- Job: carry five finger-drive modules on the back of a right hand. Ten a year, worn indoors on the skin.
- Axes: x to the wrist, y to the little finger, z out of the hand.
- Four finger modules stand on 10 mm friction washers, 1 mm thick. Washer tops: (0, −23, −3), (−2, 0, 0.5), (6, 21, −1), (13.5, 39, −6). All lean 25° to the fingertips and 10° to the thumb.
- The thumb's support stands on a 12 mm washer with its underside at (50.3, −32.1, −20.8), leaning 73° to the thumb and 13° to the wrist.
- Each is held by an M3 screw from outside, drawn to 600 N.
- Load: 0.96 N m of tilt at one finger's seat, or about 1 N m at the thumb's.
- Straps: 14 × 1 mm near x = 21, 12 × 1.5 mm near x = 63.
- A 5.4 mm cable bundle is tied down at (68, 17, −1).
- The back of the hand arches with a radius of about 52 mm at the knuckles and 32 mm at the wrist.
- Two felt liners, 12 mm wide and 2 mm thick, are stuck across the skin's side, at the knuckles and at the wrist. They cover the inserts.

Every seat has its own place on a doubly curved hand, the thumb's leans its own way, and only ten are needed a year, so the base is printed in PA12 powder, crown up, with no tooling.

The shell is 4 mm thick. Four round posts, 10 mm across, rise to the finger washers, and a 13 mm pad carries the thumb's. Each is reamed for a headed brass insert that goes in from the skin's side, so the screw pulls it onto its head instead of out of the nylon. The recess for that head, 7.3 mm wide, is the weakest section of a post: 960 N mm / 70 mm³ = 14 MPa. The posts' feet are blended with 1 to 2.5 mm radii, because a sharp corner would raise the stress there.

Strap slots are 3 mm wide and 2.5 mm longer than the tape's width. On the thumb's side a 4 mm bar stands between two slots; on the other side the rim itself is the bar. The cable's tie passes round a bar in a small raised land and lies sunk on the skin's side.

CAD program (build123d, mm):

```python
"""Hand base. Each strap has a bar between two slots on the thumb's side; on the little finger's side the rim beyond one slot is its bar."""

import math
from build123d import *

PRINT_PLAY = 0.3  # beside a printed face
LEAD_IN = 0.3
PRESS = 0.01  # a reamed hole under its insert
EDGE = 0.6  # radius on the land's edges; posts and thumb's pad end so far short of the skin's side
OUTRIGGER_FRICTION_D = 12
FRICTION_T = 1
POST_INSERT_D, POST_INSERT_L, POST_INSERT_HEAD = 4.5, 5, (7, 0.8)  # M3, pressed in from the skin's side, so that the screw pulls it onto its head
PALM_BAND = (14, 1)
WRIST_BAND = (12, 1.5)
BAR_W = 4
STRAP_SLOT = 3
PALM_PLANE = Plane(Pos(21, 0, -19) * Rot(0, 0, -18.5) * Rot(0, 15, 0) * Plane.YZ.location)  # behind the little finger's screw; the tape runs without a twist
WRIST_PLANE = Plane(Pos(63.5, 0, -11) * Rot(0, -27, 0) * Plane.YZ.location)
PALM_BARS = [(-35, -0.2), (43, -3)]
WRIST_BARS = [(-23, -2.8), (29, -2.8)]
BAR_FACING = [135, 32, 138, 41]  # degrees of the shell's normal at each bar, in the strap's plane
BASE_T, BASE_EDGE, SLOT_EDGE = 4, 1.5, 1
BASE_ARCHES = [(-12, 4, -8, 56), (10, 4, -1.5, 55), (30, 5, 0, 48), (48, 4, -1.5, 38), (63, 3, 0, 36), (80, 3, 7, 41)]  # x, middle, crown, radius
BASE_FRONT = [(-2.5, -33), (1, -22), (-0.5, -10), (-2.5, 1), (0.5, 12), (4.5, 22), (7.5, 34), (11, 45), (20, 49), (25, 47.6)]
BASE_BACK = [(75.5, 25), (74.5, 12), (74.5, -6), (77, -21), (74, -29), (62, -31), (51, -32.3), (42, -33.6), (33, -36), (22, -40), (11, -42.5), (1, -40)]
POST_D, PAD_D, PAD_LEAN, PAD_PITCH, PAD_H = 10, 13, 10, -25, 18
POST_BLENDS = (2, 2.5, 1.5, 1)  # at the posts' feet, from index to little finger; on the rim they run round its edge
PADS = {"index": (0, -23, -3), "middle": (-2, 0, 0.5), "ring": (6, 21, -1), "little": (13.5, 39, -6)}
THUMB_PAD, THUMB_LEAN, THUMB_PITCH = (50.3, -32.1, -20.8), 73, 13
THUMB_PAD_H = 6
LAND, LAND_AT, LAND_TURN = (7, 11, 3.3), (68, 17, -1), (-22.5, -16, 0)  # where the tether is tied down
TIE_W = 2.5
TIE_T = 0.9
WRAP_D = 5.4
PAD_PLACES = {name: Pos(*at) * Rot(PAD_LEAN, 0, 0) * Rot(0, PAD_PITCH, 0) for name, at in PADS.items()}
THUMB_PLACE = Pos(*THUMB_PAD) * Rot(THUMB_LEAN, 0, 0) * Rot(0, THUMB_PITCH, 0)
POST_TOPS = [*[pad * Pos(0, 0, -FRICTION_T) for pad in PAD_PLACES.values()], THUMB_PLACE]
LAND_PLACE = Pos(*LAND_AT) * Rot(*LAND_TURN)
ANCHORS = [(plane.location * Pos(*bar) * Rot(0, 0, facing) * Plane.YZ.location, width)  # x uphill or down, y along the bar, z out of the shell
           for (plane, bar, width), facing in zip([(PALM_PLANE, bar, PALM_BAND[0]) for bar in PALM_BARS] + [(WRIST_PLANE, bar, WRIST_BAND[0]) for bar in WRIST_BARS], BAR_FACING)]


def arches(under=0):
    """The arcs across the back of the hand, so far under the base's top."""
    return [Edge.make_circle(r - under, Plane((x, y, z - r), (0, 1, 0), (1, 0, 0)), 4, 176) for x, y, z, r in BASE_ARCHES]


def finger_post():
    """Hangs under z = 0."""
    with BuildPart() as post:
        Cylinder(POST_D / 2, PAD_H, align=(Align.CENTER, Align.CENTER, Align.MAX))
        fillet(post.faces().sort_by(Axis.Z)[-1].edges(), LEAD_IN)
    return post.part


back = Shell.make_loft([Wire([arc]) for arc in arches()]).face()
rim = [tuple(back.closest_points((place * Pos(-BAR_W / 2, along * width / 2, 0)).position)[0])[:2] for place, width in ANCHORS[1::2] for along in (-1, 0, 1)]
with BuildSketch(Plane.XY.offset(-60)) as plan:
    with BuildLine():
        Spline(*BASE_FRONT, *rim, *BASE_BACK, periodic=True)
    make_face()
with BuildPart() as slots:
    for k, (place, width) in enumerate(ANCHORS):
        with BuildSketch(Plane(place)):
            with Locations(*[(side * (BAR_W + STRAP_SLOT) / 2, 0) for side in ((1,) if k % 2 else (-1, 1))]):
                SlotCenterToCenter(width - 0.5, STRAP_SLOT, rotation=90)
        extrude(amount=2 * BASE_T)
top = (back & Solid.extrude(plan.sketch.face(), (0, 0, 80))).face().cut(slots.part).face()
hand = Solid.make_loft([Wire([arc, Edge.make_line(arc @ 1, arc @ 0)]) for arc in arches(BASE_T - EDGE)])
posts = [place * finger_post() for place in POST_TOPS[:len(PADS)]]
with BuildPart() as base:
    add(Solid.thicken(top, -BASE_T * math.copysign(1, top.normal_at().Z)))
    fillet([e for face in base.faces().sort_by(SortBy.AREA)[-2:] for slot in face.inner_wires() for e in slot.edges()], SLOT_EDGE)
    fillet([e for face in base.faces().sort_by(SortBy.AREA)[-2:] for e in face.outer_wire().edges()], BASE_EDGE)
    with BuildPart():
        add(posts)
        with BuildPart(THUMB_PLACE) as thumb_pad:
            Cylinder(PAD_D / 2, THUMB_PAD_H, align=(Align.CENTER, Align.CENTER, Align.MAX))
            fillet(thumb_pad.edges().filter_by(GeomType.CIRCLE), (PAD_D - OUTRIGGER_FRICTION_D) / 2)
        add(hand, mode=Mode.SUBTRACT)
    for post_top, radius in zip(POST_TOPS, POST_BLENDS):
        fillet(base.edges().filter_by(GeomType.BSPLINE).sort_by_distance((post_top * Pos(POST_D / 2, 0, 0)).position)[0], radius)
    with BuildPart(LAND_PLACE) as land:
        Box(*LAND, align=(Align.CENTER, Align.CENTER, Align.MAX))
        fillet(land.edges(), EDGE)
    with BuildSketch(Plane(LAND_PLACE * Plane.YZ.location)):  # the tether's tie goes round a bar, and lies sunk on the skin's side
        Rectangle(WRAP_D + 2 * TIE_T + 4 * PRINT_PLAY, 4 * BASE_T)
        Rectangle(WRAP_D, 2 * LAND[2], mode=Mode.SUBTRACT)
    extrude(amount=TIE_W / 2 + PRINT_PLAY, both=True, mode=Mode.SUBTRACT)
    for place, depth in zip(POST_TOPS, [PAD_H] * len(PADS) + [THUMB_PAD_H]):  # inserts and screws end below the skin's face
        with Locations(place * Pos(0, 0, POST_INSERT_HEAD[1] - POST_INSERT_L)):
            Cylinder((POST_INSERT_D - PRESS) / 2, 2 * POST_INSERT_L, mode=Mode.SUBTRACT)
            Cylinder((POST_INSERT_HEAD[0] + PRINT_PLAY) / 2, depth, align=(Align.CENTER, Align.CENTER, Align.MAX), mode=Mode.SUBTRACT)

result = base.part
```
